- Wipes the floor under a small robot; the owner peels it off and washes it.
- Datum: the floor midway between the drive wheels, x forward.
- Holder: a flat tank, 1.5 mm above the floor. Its rear is an arc of 79 mm radius about the datum, its sides are at y = ±62, and its front edge is at x = -27.5. A middle part, y = ±39, runs on to x = -7.
- Each front edge is a ramp of 22° that begins 7.7 mm behind the edge.
- Hook strips, 0.5 mm thick, are fixed to the underside and to the ramps.
- Two wicks touch the cloth's back at (-45, ±22) and wet it.
- The robot drives forward over strips 2 mm high, which must not catch the cloth.
- 50,000 a year with the robots.

The strips decide the front edges. A cloth that ended flat on the floor would be rolled back by the first one, so it runs up the ramps on three tongues, one in the middle and one at each side. Each bends by 22° and goes 7.4 mm up its ramp. Its edge then lies 3.0 mm above the floor, clear of a 2 mm strip.

The tongues lie at two different places along x, so gaps of 4 mm part them; in one piece the cloth would crease at the steps.

I use bonded microfibre, 1 mm thick, which just fills the space under the hook strips. It spreads the wicks' water, its looped back grips the hooks, and its edge does not fray, so die-cutting finishes it without a hem. The tongues are then set over a hot form, so that they lie on the ramps by themselves.

The edge in each gap stays flat, to be tested.

The model, in CadQuery:

```python
"""Mop cloth."""

import math
import cadquery as cq

R_BODY = 85
R_MOP, MOP_STEP, MOP_FRONT, MOP_Y = 79, (-27.5, 39), -7, 62
NOSE_RUN, NOSE_ANGLE = 7.7, 22  # every edge that leads is a ramp, up which the cloth is wrapped
CLOTH_T = 1
CLOTH_LAP = 0.5
Z_TANK = 1.5


def lean(height, angle):
    return abs(height) * math.tan(math.radians(angle))


def oblong(x0, x1, y0, y1, height):
    return cq.Workplane("XY").center((x0 + x1) / 2, (y0 + y1) / 2).rect(abs(x1 - x0), abs(y1 - y0)).extrude(height)


CLOTH_BEND_R, CLOTH_WRAP, CLOTH_SLIT = 2, 7.4, 4
CLOTH_TONGUES = [(MOP_FRONT, -MOP_STEP[1], MOP_STEP[1]), *[(MOP_STEP[0], *sorted((s * (MOP_STEP[1] + CLOTH_SLIT), s * MOP_Y))) for s in (1, -1)]]  # nose, and from side to side


def cloth_bend(nose):
    """x at which the cloth leaves the floor for this nose."""
    return nose - NOSE_RUN - lean(CLOTH_BEND_R + CLOTH_T - Z_TANK, NOSE_ANGLE / 2)


def cloth_flat():
    """What lies flat on the floor."""
    return (
        cq.Workplane("XY")
        .circle(R_MOP + CLOTH_LAP)
        .extrude(CLOTH_T)
        .intersect(oblong(-R_BODY, cloth_bend(MOP_STEP[0]), -MOP_Y, MOP_Y, CLOTH_T))
        .union(oblong(2 * MOP_STEP[0], cloth_bend(MOP_FRONT), -MOP_STEP[1], MOP_STEP[1], CLOTH_T))
    )


def cloth_tongue(nose, y0, y1):
    """The bend and the straight wrap up the ramp, from y0 to y1."""
    inner, outer = CLOTH_BEND_R, CLOTH_BEND_R + CLOTH_T

    def point(r, angle, run=0):
        """Point in x and z, at an angle round the bend and a run along its tangent."""
        a = math.radians(angle)
        return (
            cloth_bend(nose) + r * math.sin(a) + run * math.cos(a),
            CLOTH_T + CLOTH_BEND_R - r * math.cos(a) + run * math.sin(a),
        )

    return (
        cq.Workplane("XZ", origin=(0, y0, 0))
        .moveTo(*point(outer, 0))
        .threePointArc(point(outer, NOSE_ANGLE / 2), point(outer, NOSE_ANGLE))
        .lineTo(*point(outer, NOSE_ANGLE, CLOTH_WRAP))
        .lineTo(*point(inner, NOSE_ANGLE, CLOTH_WRAP))
        .lineTo(*point(inner, NOSE_ANGLE))
        .threePointArc(point(inner, NOSE_ANGLE / 2), point(inner, 0))
        .close()
        .extrude(y0 - y1)
    )


cloth = cloth_flat()
for nose, y0, y1 in CLOTH_TONGUES:
    cloth = cloth.union(cloth_tongue(nose, y0, y1))

result = cloth
```
